One piece closes each side of a tracked robot's hull and carries that side's running gear; 60 are needed a year. Measured back from the robot's front and up from the ground, wheel axles with M16 screws sit at (500, 92), (700, 92), (900, 92) and (520, 268) mm. A gearmotor at (1030, 233) has an 80 mm pilot, a 144 mm flange and four M10 screws at 45° on a 116 mm circle. The idler's mount at (278, 122) has one central M16 and four M10 at ±38, ±35; it slides 10 mm forward and 30 mm back, and covers 55 mm ahead to 85 mm behind and ±50 mm in height. The hull floor's underside is at 55 mm from 170 to 1,130 mm, and a fender's top at 490 mm runs from 60 to 1,286 mm. A side bears 3.7 kN, 90 mm outboard. Shackles with 22 mm pins lash or tow the 7.4 kN robot from either end. Edges must be safe to handle and hold paint outdoors.

Everything mounts on one upright plane, so this is a flat plate: 8 mm S235, laser cut, which welds readily to floor and fender. It has no handed feature, so one piece serves both sides.

Axles get 17.5 mm holes and the gearmotor an 80.4 mm opening with four 11 mm holes. The idler's five screws run in slots with 40 mm of travel, centred 10 mm behind its nominal place, because it goes further back than forward.

A 26 mm eye at each end takes the shackles. The least metal to the end edge is 28 − 13 = 15 mm, so the whole weight on one eye gives 7,400 / (2 x 15 x 8) = 31 MPa in shear.

The laser cuts with nitrogen, because the oxide skin that oxygen leaves on the edges sheds paint. The edges then get a 0.3 mm chamfer on both faces, which the program doesn't draw. It is cut on a router, which needs the plate held down. Three 8 mm holes take the holding screws. One lies under the idler's mount and two under the gearmotor's flange, so none stays open.

The part in FreeCAD (millimetres):

```python
"""Hull side."""

import math
import FreeCAD as App
import Part
from FreeCAD import Vector

CLEAR = {3: 3.4, 4: 4.5, 5: 5.5, 6: 6.6, 8: 9, 10: 11, 12: 13.5, 16: 17.5}
SILL = 490
LOWER_FRONT = 60
LOWER_REAR = 1288
PANEL = 2
HULL_THICK = 8
HULL_BOTTOM = 55
HULL_FLOOR = (170, 1130)
HULL_NOSE, HULL_TAIL = (100, 110), (1270, 250)
LASHING_EYE, LASHING_AT = 26, ((128, 220), (1242, 300))  # for the shackles that lash the robot down or tow it
HOLD_HOLE, HOLD_BEHIND = 8, 58  # the hull side's tooling holes, and how far the first lies behind the idler
SKIRT_BOTTOM = 385
TRACK_THICK = 12
TREAD = 10
IDLER_RADIUS = 100
ROAD_RADIUS = 70
SPROCKET_RADIUS = 105
TRACK_INSIDE = TRACK_THICK + TREAD
IDLER_AT, SPROCKET_AT = (278, TRACK_INSIDE + IDLER_RADIUS), (1030, 233)  # the idler stands where the track is taut
CARRIER_BOLTS = (38, 35)
TAKE_UP = 10
SLACKEN = 30
ROAD_AT = [*((x, TRACK_INSIDE + ROAD_RADIUS) for x in (500, 700, 900)), (520, SPROCKET_AT[1] + SPROCKET_RADIUS - ROAD_RADIUS)]
DRIVE_PILOT = 40
DRIVE_CIRCLE = 58


def polar(radius, angle):
    return radius * math.cos(math.radians(angle)), radius * math.sin(math.radians(angle))


def spread(count, start=0):
    return [start + k * 360 / count for k in range(count)]


def corners(x, y):
    return [(x, y), (-x, y), (-x, -y), (x, -y)]


def outline(points):
    """A face through the corners (u, v)."""
    return Part.Face(Part.makePolygon([Vector(u, v, 0) for u, v in [*points, points[0]]]))


def rounded_rectangle(x, y, width, height, radius):
    centres = corners(width / 2 - radius, height / 2 - radius)
    arcs = [Part.makeCircle(radius, Vector(x + u, y + v, 0), Vector(0, 0, 1), 90 * k, 90 * k + 90) for k, (u, v) in enumerate(centres)]
    edges = []
    for arc, following in zip(arcs, arcs[1:] + arcs[:1]):
        edges += [arc, Part.makeLine(arc.Vertexes[-1].Point, following.Vertexes[0].Point)]
    return Part.Face(Part.Wire(edges))


def plate(points, thick, holes=(), windows=()):
    """A flat piece on z = 0. holes: (x, y, diameter). windows: (x, y, width, height, corner radius)."""
    piece = outline(points).extrude(Vector(0, 0, thick))
    tools = [rounded_rectangle(*window).extrude(Vector(0, 0, thick)) for window in windows]
    tools += [Part.makeCylinder(d / 2, thick, Vector(u, v, 0)) for u, v, d in holes]
    return piece.cut(tools)


def drive_bolts():
    return [polar(DRIVE_CIRCLE, a) for a in spread(4, 45)]


def hull_side_outline():
    return [(LOWER_FRONT, SILL), (LOWER_FRONT, SILL - 60), (HULL_NOSE[0], SILL - 100), HULL_NOSE, (HULL_FLOOR[0], HULL_BOTTOM), (HULL_FLOOR[1], HULL_BOTTOM), HULL_TAIL, (HULL_TAIL[0], SKIRT_BOTTOM), (LOWER_REAR - PANEL, SKIRT_BOTTOM + 20), (LOWER_REAR - PANEL, SILL)]


def hull_side_holds():
    """For the screws that hold the plate while its edges are broken. The idler's carrier and the gearmotor's flange cover them"""
    x, z = SPROCKET_AT
    return [(IDLER_AT[0] + HOLD_BEHIND, IDLER_AT[1]), (x, z + DRIVE_CIRCLE), (x, z - DRIVE_CIRCLE)]


def slot(u, v, size):
    return IDLER_AT[0] + u + (SLACKEN - TAKE_UP) / 2, IDLER_AT[1] + v, SLACKEN + TAKE_UP + CLEAR[size], CLEAR[size], CLEAR[size] / 2 - 0.25


x, z = SPROCKET_AT
holes = [*((u, v, CLEAR[16]) for u, v in ROAD_AT), (x, z, 2 * DRIVE_PILOT + 0.4),
         *((x + u, z + v, CLEAR[10]) for u, v in drive_bolts()), *((u, v, LASHING_EYE) for u, v in LASHING_AT),
         *((u, v, HOLD_HOLE) for u, v in hull_side_holds())]

result = plate(hull_side_outline(), HULL_THICK, holes, [slot(0, 0, 16), *(slot(u, v, 10) for u, v in corners(*CARRIER_BOLTS))])
Part.show(result)
```
